A toy robot's power switch sits on a circuit board inside the body, too deep for a finger. This part carries the finger's movement to it.

Datum: the inside face of the robot's floor, at the middle of the slot.

- Floor: 2.2 mm thick, with a slot 7.0 mm long and 4.0 mm wide.
- Switch above: body's underside at 5.6 mm. Its lever is 2 mm along the slot and 1.5 mm across, points down to 1.6 mm, and moves 1 mm each way from the middle.
- The slider is laid in from inside, and the board with its switch is then lowered over it, unseen.
- It must not fall out or jam, and must keep the slot covered in both positions.
- A child or teacher works it from below with a fingertip.
- 50,000 a year.

The slider needs no fixing if the floor and the switch trap it. A flange, 13 × 8 mm and 1.2 mm thick, slides on the floor and overlaps the slot by almost 2 mm even at the ends of its travel. Above it a small tower ends 0.3 mm below the switch's body, so the piece can't lift out of place.

The tower has a socket for the lever, 0.3 mm larger each way, with a chamfered mouth that finds the lever as the board comes down, if it is no more than 0.55 mm off. The loose slider can lie up to 1.5 mm either side of the slot's middle, so the lever is first set to one end of its travel, and a pocket in the assembly fixture holds the knob 1 mm from the middle toward the same end. The socket's floor lies 0.3 mm below the lever's tip.

Below, a 4 × 3.6 mm knob passes through the slot and stands 1.5 mm out for the fingertip. It has about 0.4 mm to spare at each end, so the switch always completes its travel. One ABS moulding does all this.

The model, in build123d:

```python
"""Power slider."""

import math
from build123d import *

WALL = 2.2
DRAFT = 1  # upright walls lean to leave the mould
FIT_DRAFT = 0.6
END_PLAY = 0.3
FLOOR_TOP = 15.9
KNOB = (4, 3.6, 1.5)
SLIDER_FLANGE = (13, 8, 1.2)
MAIN_Z = 26
SLIDE_BODY = (8.6, 4.4, 4.5)
SLIDE_LEVER = (2, 1.5, 4)


def level(z):
    return Plane.XY.offset(z)


def prism(outline, root, tip, angle=DRAFT, mode=Mode.ADD):
    """Extrudes an outline from the height of its root, and drafts it so that it narrows toward its tip."""
    with BuildPart() as block:
        extrude(level(root) * outline, amount=tip - root, dir=(0, 0, 1))
        if angle:
            draft(block.faces() - block.faces().filter_by(Plane.XY), level(root), math.copysign(angle, tip - root))
    return add(block.part, mode=mode)


def oblong(length, width, corner, at=(0, 0)):
    with BuildSketch() as outline:
        with Locations(at):
            RectangleRounded(length, width, corner)
    return outline.sketch


top = MAIN_Z - SLIDE_BODY[2] - END_PLAY - FLOOR_TOP
socket_size = [size + END_PLAY for size in SLIDE_LEVER[:2]]
with BuildPart() as slider:
    prism(oblong(*SLIDER_FLANGE[:2], 1), 0, SLIDER_FLANGE[2], 0)
    prism(oblong(*KNOB[:2], 0.6), 0, -WALL - KNOB[2])
    prism(oblong(*[size + 2.8 for size in socket_size], 0.8), SLIDER_FLANGE[2], top)
    with BuildSketch(level(top)):
        Rectangle(*socket_size)
    extrude(amount=-SLIDE_LEVER[2], taper=FIT_DRAFT, mode=Mode.SUBTRACT)
    chamfer(slider.faces().sort_by(Axis.Z)[-1].inner_wires()[0].edges(), 0.4)

result = slider.part
```
